A belt draws the wearer of a walking exoskeleton against a padded back. We want extra cushioning on each side of the spine at waist height, with the spine itself left free. Two per set, 200 a year.

The cushions are centred 90 mm from the middle and 235 mm above the hip axis. The padded back reaches 138 mm to each side there. The stiff board behind it has an opening that extends 50 mm to each side of the middle, and a cushion should not bridge that edge. Another cushion lies below, its top edge at 163 mm.

Each one is held under a sewn cloth cover that needs 6 mm of margin all round. Assume 50 N on each from the tightened belt, for an hour at a time.

Between the opening at 50 mm and the back's edge at 138 mm there are 88 mm. A pad 72 mm wide runs from 54 to 126 mm. It stays 4 mm clear of the opening, leaves 108 mm free for the spine, and keeps 12 mm at the outer edge for the cover's margin.

Height is 96 mm, so the lower edge stands at 187 mm, 24 mm above the next cushion. That leaves room for both covers' seams. Over about 67 cm² the belt's 50 N is 7.4 kPa, a gentle pressure for an hour.

The foam is 10 mm thick. Corners of 14 mm radius let the cloth lie smoothly and leave no hard point at the waist. It is a flat piece cut by laser from sheet, and its symmetry lets it serve either side.

The part in CadQuery (millimetres):

```python
"""Lumbar pad.

The origin is the middle of its rear face, 90 mm from the back's middle and 235 mm above the hip axis. X runs across the back, Y up, Z toward the wearer.
"""

import cadquery as cq

PAD_T = 10

result = (
    cq.Workplane("XY")
    .box(72, 96, PAD_T, centered=(True, True, False))
    .edges("|Z")
    .fillet(14)
)
```
